The welder's power cable plugs into a panel socket on the turret of a robot. The socket needs something to sit in.

It stands on a horizontal steel plate with two M6 threads, 40 apart. Measured from the socket's mounting face, the threads lie 24 mm behind it, evenly either side of the socket's axis. That axis is horizontal, 40 above the plate. The socket has a 40 mm flange in front and an M30 × 1.5 stem with two flats, 27 across, left and right. Its nut is 36 across flats and 8 thick. A square tube begins 51 mm to one side of the axis.

The plug locks with a twist, and the socket must not turn with it. The cable hangs free and gets tugged: allow 150 N at the axis, in any direction. The socket brings its own insulation. 150 a year.

One bend is enough: an upright face for the socket and a foot, 36 long, for the two screws. Both are 60 wide, which leaves about 16 mm of steel on each side of the hole and 21 mm to the tube.

The hole is a 30.5 circle with flats 27.2 apart. The flats take the locking twist, so the nut only has to clamp. A laser cuts that shape as easily as a round hole.

A 150 N pull at the axis bends the fold with 150 × 38 = 5.7 N m. With 4 mm sheet, 60 wide, that is 36 MPa, far below the 235 MPa yield of S235, and the face does not flap when the plug is pushed in. The inner bend radius equals the thickness. The nut's corners end some 15 mm above the foot, so a spanner gets round it. Powder coating follows tumbling, with the hole masked: a coat of 0.08 mm on each flat would leave only 0.04 of the 0.2 mm play, and the stem might not go in.

The part in CadQuery (millimetres):

```python
"""Terminal bracket, in the turret's coordinates: the socket's mounting face lies at x = -112 and looks toward -x, its axis at y = 235, z = 352, and the top of the plate at z = 312."""

import cadquery as cq

RUN = 0.4  # half of it is the play across the stem's flats
CLEAR = {3: 3.4, 4: 4.5, 5: 5.5, 6: 6.6, 8: 9, 10: 11, 12: 13.5, 14: 15.5, 25: 25.5, 30: 30.5}
LUG_Z = (280, 300)
STAND_T = 12
WELD_INLET, WELD_BRACKET, WELD_BRACKET_SPOTS = (-112, 235, 352), (30, 4, -76), [(-88, 215), (-88, 255)]  # on the foot plate; half width, thickness, end of its foot
WELD_FLANGE = (40, 16)
WELD_STEM = (30, 22)
WELD_FLATS = 27

STAND_LOW = LUG_Z[1] + STAND_T


def terminal_hole():
    """Its two flats take the twist that locks the plug."""
    return (
        cq.Sketch()
        .circle(CLEAR[WELD_STEM[0]] / 2)
        .rect(WELD_FLATS + RUN / 2, WELD_FLANGE[0], mode="i")
    )


(face, y, z), (half, t, end) = WELD_INLET, WELD_BRACKET

bracket = (
    cq.Workplane("XZ", origin=(0, y, 0))
    .moveTo(face, z + half)
    .lineTo(face, STAND_LOW + 2 * t)
    .tangentArcPoint((face + 2 * t, STAND_LOW), relative=False)
    .lineTo(end, STAND_LOW)
    .lineTo(end, STAND_LOW + t)
    .lineTo(face + 2 * t, STAND_LOW + t)
    .tangentArcPoint((face + t, STAND_LOW + 2 * t), relative=False)
    .lineTo(face + t, z + half)
    .close()
    .extrude(half, both=True)
)
socket = cq.Workplane("YZ", origin=WELD_INLET).placeSketch(terminal_hole()).extrude(t)
screws = (
    cq.Workplane("XY", origin=(0, 0, STAND_LOW))
    .pushPoints(WELD_BRACKET_SPOTS)
    .circle(CLEAR[6] / 2)
    .extrude(t)
)

result = bracket.cut(socket).cut(screws)
```
